Design the toothed wheel that turns the barrel of a chain load binder in either direction, with up to 170 N m, open to mud and salt. The barrel is a steel tube 35 mm outside with a 4 mm wall; the wheel must turn with it, stay put along it, and run between two handle cheeks 20 mm apart. A pawl 14 mm thick pivots 56 mm from the barrel's axis; its round tips, of 2.8 mm radius, engage one at a time with the tip's centre 29.9 mm from that axis and 22.5 degrees to either side of the line to the pivot, and clear that axis by 41 mm when idle. The next tooth must come within 30 degrees of handle swing, of which 3 are lost in play, and 50,000 wheels are made a year.

With 27 degrees of useful swing the wheel needs at least 14 teeth. Too many leave no room for the teeth themselves: 32 would put the gaps 5.9 mm apart, for a tip 5.6 mm wide. I take 16, or 22.5 degrees a click, symmetric because the wheel drives both ways. The gaps are rounded to 3 mm for the 2.8 mm tip, and the teeth reach 32 mm from the axis.

The tube is expanded into an eight-sided bore, 35.5 mm across flats at the waist and opening at 4 degrees toward each face. Flats carry the torque; the waist holds the wheel endwise.

Investment casting in 42CrMo4 gives teeth and bore without machining, and hardening to about 46 HRC resists wear. A 19.4 mm hub runs between the cheeks and keeps the 14 mm wide teeth at least 2.7 mm clear of them.

The model, in FreeCAD:

```python
"""Ratchet wheel."""

import FreeCAD as App
import Part
from FreeCAD import Vector
from math import cos, hypot, radians, sin, tan

CAST_R = 0.8  # edges of the teeth; doubled at the hub's foot
BARREL_D = 35
SLOT_W = 20
TEETH, WHEEL_T = 16, 14
TOOTH_APEX, GAP_APEX, TOOTH_R, GAP_R = 33.6, 25.3, 1.5, 3  # the vees, and the radii that round them
HUB_D, HUB_L = 46, SLOT_W - 0.6  # keeps the teeth clear of the cheeks
FLATS, FLATS_ACROSS, FLATS_R, FLATS_DRAFT = 8, BARREL_D + 0.5, 6, 4  # the bore: its flats drive the barrel, its waist holds it endwise


def polar(r, angle, z=0):
    return Vector(r * cos(radians(angle)), r * sin(radians(angle)), z)


def apex_radius(edge):
    return hypot(edge.CenterOfMass.x, edge.CenterOfMass.y)


CLICK = 360 / TEETH


def octagon(grow, z):
    step = 360 / FLATS
    centre_r = (FLATS_ACROSS / 2 - FLATS_R) / cos(radians(180 / FLATS))
    r = FLATS_R + grow
    edges = []
    for k in range(FLATS):
        centre = polar(centre_r, k * step, z)
        start = centre + polar(r, (k - 0.5) * step)
        middle = centre + polar(r, k * step)
        end = centre + polar(r, (k + 0.5) * step)
        following = polar(centre_r, (k + 1) * step, z) + polar(r, (k + 0.5) * step)
        edges.append(Part.Arc(start, middle, end).toShape())
        edges.append(Part.LineSegment(end, following).toShape())
    return Part.Wire(edges)


def wheel_bore():
    """An octagon that widens from the middle toward both faces."""
    waist = octagon(0, 0)
    mouth = octagon(HUB_L / 2 * tan(radians(FLATS_DRAFT)), HUB_L / 2)
    half = Part.makeLoft([waist, mouth], True, True)
    return half.fuse(half.mirror(Vector(0, 0, 0), Vector(0, 0, 1)))


teeth = [polar(TOOTH_APEX if k % 2 else GAP_APEX, k * CLICK / 2, -WHEEL_T / 2) for k in range(2 * TEETH)]

wheel = Part.Face(Part.makePolygon(teeth + teeth[:1])).extrude(Vector(0, 0, WHEEL_T))
wheel = wheel.makeFillet(TOOTH_R, [e for e in wheel.Edges if apex_radius(e) > TOOTH_APEX - 0.01])
wheel = wheel.makeFillet(GAP_R, [e for e in wheel.Edges if abs(apex_radius(e) - GAP_APEX) < 0.01])
wheel = wheel.makeFillet(CAST_R, [e for e in wheel.Edges if abs(e.CenterOfMass.z) > WHEEL_T / 2 - 0.01])

hub = Part.makeCylinder(HUB_D / 2, HUB_L, Vector(0, 0, -HUB_L / 2))
wheel = wheel.fuse(hub)
hub_foot = [
    e
    for e in wheel.Edges
    if isinstance(e.Curve, Part.Circle)
    and abs(2 * e.Curve.Radius - HUB_D) < 0.01
    and abs(e.CenterOfMass.z) < WHEEL_T / 2 + 0.01
]
wheel = wheel.makeFillet(2 * CAST_R, hub_foot)

result = wheel.cut(wheel_bore())
Part.show(result)
```
